This is the base of a rolling truck that carries a 1,250 A vacuum breaker, about 220 kg in all, in and out of its cubicle by hand; 80 are needed a year. With y from the row's front line and z from the floor, four stud rollers, M12, 62 mm in diameter and 20 mm wide on a 5 mm collar, run with their axes at z = 34 in rails from y = -90 to 620, whose upright webs are 1,116 mm apart, and the truck travels 240 mm forward without leaving them. The base stops against a wall at y = 620, lifts a shutter with its top at z = 130, takes two capacitors on M12 studs at (±425, -12), a pedal on an M10 x 1 screw along x at x = 45, y = -20, z = 42, and lets a 14 mm interlock rod swing through from (42, 88) to (42, 73). The breaker's shelf, with 6 mm legs at x = ±342, and the truck's shield, at y = 55, are welded on top. The pedal's notch rail stands on the cubicle's floor at x = 42 to 52, up to z = 24, and the base rolls out over it.

The load stands well inside the rollers, so the base must be stiff across its width. A tray of 5 mm steel, 1,065 x 700 mm with flanges 110 mm deep, does this in one piece. With 1 kN on each side, 205 mm inside the middle of the rollers, it sees about 13 MPa where it is notched for the pedal.

The side flanges are tapped M12 for the rollers at y = 165 and 570. After 240 mm of travel the front pair is at y = -75, still 15 mm inside the rails. The rear flange ends at y = 620 as the stop, and its top edge lifts the shutter.

A lug is cut from the top and folded down for the pedal's screw, so no bracket is welded on. The front flange is notched for the pedal, and the rear one to clear the pedal's notch rail when the truck rolls out. An 18 mm slot clears the rod's swing. The tray is laser-cut, folded, drilled and tapped, then painted after welding with the threads masked.

CAD program (build123d, mm):

```python
"""Wide chassis."""

from math import radians, tan
from build123d import *

SIDES = (-1, 1)
BAY = 750
WIDE_BAY = 1125
SIDE_T = 3
FRONT = {BAY: 0, WIDE_BAY: -90}
CONTACT_WALL_Y = 620
TRAVEL = {BAY: 200, WIDE_BAY: 240}
PAN_T = 3
ROLLER_D = 62
ROLLER_W = 25
ROLLER_Z, ROLLER_INSET = PAN_T + ROLLER_D / 2, 50
CHASSIS_TOP, CHASSIS_FOOT, CHASSIS_T, CHASSIS_FRONT = 130, 20, 5, 10
UNIT_BOLT = (290, 330)
LUG_X = 45
PEDAL_PIVOT = (70, 42)
SHOULDER_Z = 24
PEDAL_FOOT = 28
PEDAL_TAIL = (500, 48)
PEDAL_SENSOR_D, PEDAL_SENSOR_AT = 18, (LUG_X - 12, PEDAL_TAIL[0] - 20)
INTERLOCK_D = 14
INTERLOCK_AT = (LUG_X - 3, 88)
CUT = Mode.SUBTRACT


def poly(*points):
    return Face(Wire.make_polygon([Vector(*p) for p in points]))


def rect(u0, u1, v0, v1, r=0):
    face = poly((u0, v0), (u1, v0), (u1, v1), (u0, v1))
    return face.fillet_2d(r, face.vertices()) if r else face


def disc(d, u=0, v=0):
    return Face(Wire.make_circle(d / 2, Plane((u, v, 0))))


def slot(d, start, end):
    """A slot with round ends, from centre to centre."""
    a, b = Vector(*start), Vector(*end)
    way = (b - a).normalized() * d / 2
    side = Vector(-way.Y, way.X)
    return Face(Wire([Edge.make_line(a - side, b - side), Edge.make_three_point_arc(b - side, b + way, b + side),
                      Edge.make_line(b + side, a + side), Edge.make_three_point_arc(a + side, a - way, a - side)]))


def folded(line, t, r=None):
    """The section of sheet or flat bar t thick about its middle line, bent to the inside radius r (t if left out)."""
    points, radius = [Vector(*p) for p in line], (r or t) + t / 2
    ways = [(b - a).normalized() for a, b in zip(points, points[1:])]
    lefts = [Vector(-w.Y, w.X) for w in ways]
    edges = [Edge.make_line(points[i] - lefts[i] * t / 2, points[i] + lefts[i] * t / 2) for i in (0, -1)]
    for side in (-t / 2, t / 2):
        start = points[0] + lefts[0] * side
        for i, corner in enumerate(points[1:-1]):
            turn = radius if ways[i].cross(ways[i + 1]).Z > 0 else -radius
            centre = corner - ways[i] * radius * tan(radians(ways[i].get_angle(ways[i + 1]) / 2)) + lefts[i] * turn
            arc = [centre + n * (side - turn) for n in (lefts[i], (lefts[i] + lefts[i + 1]).normalized(), lefts[i + 1])]
            edges += [Edge.make_line(start, arc[0]), Edge.make_three_point_arc(*arc)]
            start = arc[2]
        edges.append(Edge.make_line(start, points[-1] + lefts[-1] * side))
    return Face(Wire.combine(edges, tol=1e-6)[0])


def extrude_on(plane, sketch, start, end, mode=Mode.ADD):
    faces = sketch if isinstance(sketch, list) else [sketch]
    extrude([plane.offset(min(start, end)) * face for face in faces], abs(end - start), dir=plane.z_dir, mode=mode)


def extrude_x(sketch, x0, x1, mode=Mode.ADD):
    """The sketch is drawn in (y, z)."""
    extrude_on(Plane.YZ, sketch, x0, x1, mode)


def extrude_y(sketch, y0, y1, mode=Mode.ADD):
    """The sketch is drawn in (x, z)."""
    extrude_on(Plane.XZ, sketch, -y0, -y1, mode)


def extrude_z(sketch, z0, z1, mode=Mode.ADD):
    """The sketch is drawn in (x, y)."""
    extrude_on(Plane.XY, sketch, z0, z1, mode)


def extrude_tray(plane, u0, u1, v0, v1, depth, t, r=None):
    """A panel with its face on the plane and four flanges behind it, relieved at the corners."""
    def section(a, b):
        return folded([(a + t / 2, -depth), (a + t / 2, -t / 2), (b - t / 2, -t / 2), (b - t / 2, -depth)], t, r)
    relief = (r or t) + 2 * t
    extrude_on(Plane(plane.origin, plane.x_dir, -plane.y_dir), section(u0, u1), -v0 - relief, relief - v1)
    extrude_on(Plane(plane.origin, plane.y_dir, plane.x_dir), section(v0, v1), u0 + relief, u1 - relief)


def inner(bay):
    """Half the clear width between a cubicle's side sheets."""
    return bay / 2 - SIDE_T / 2


def chassis_half(bay):
    return inner(bay) - PAN_T - 0.5 - ROLLER_W


def roller_ys(bay):
    """The front pair stays in the rails over the whole travel."""
    return FRONT[bay] + TRAVEL[bay] + 15, CONTACT_WALL_Y - ROLLER_INSET


def capacitor_spots():
    return [(s * 425, FRONT[WIDE_BAY] + 78) for s in SIDES]


def interlock_slot():
    x, y = INTERLOCK_AT
    return slot(INTERLOCK_D + 4, (x, y - 15), (x, y))


bay = WIDE_BAY

half, z, y = chassis_half(bay), CHASSIS_TOP - CHASSIS_T / 2, FRONT[bay] + PEDAL_PIVOT[0]
if bay == BAY:
    holes = [*[disc(10, s * UNIT_BOLT[0], UNIT_BOLT[1]) for s in SIDES], disc(PEDAL_SENSOR_D + 2, *PEDAL_SENSOR_AT)]
else:
    holes = [*[disc(12, *at) for at in capacitor_spots()], interlock_slot()]
with BuildPart() as chassis:
    extrude_tray(Plane.XY.offset(CHASSIS_TOP), -half, half, FRONT[bay] + CHASSIS_FRONT, CONTACT_WALL_Y, CHASSIS_TOP - CHASSIS_FOOT, CHASSIS_T)
    extrude_z([rect(LUG_X - 15, LUG_X + 110, y - 25, y + 25), *holes], CHASSIS_TOP - CHASSIS_T, CHASSIS_TOP, CUT)
    extrude_y(folded([(LUG_X - 20, z), (LUG_X - CHASSIS_T / 2, z), (LUG_X - CHASSIS_T / 2, PEDAL_FOOT)], CHASSIS_T), y - 20, y + 20)
    extrude_x(disc(10, y, PEDAL_PIVOT[1]), 0, LUG_X, CUT)
    extrude_y(rect(LUG_X - 6, LUG_X + 13, 0, 115), FRONT[bay], FRONT[bay] + 20, CUT)
    extrude_y(rect(LUG_X - 6, LUG_X + 13, 0, SHOULDER_Z + 2 * PAN_T), CONTACT_WALL_Y - CHASSIS_T, CONTACT_WALL_Y, CUT)
    extrude_x([disc(12, at, ROLLER_Z) for at in roller_ys(bay)], -bay, bay, CUT)

result = chassis.part
```
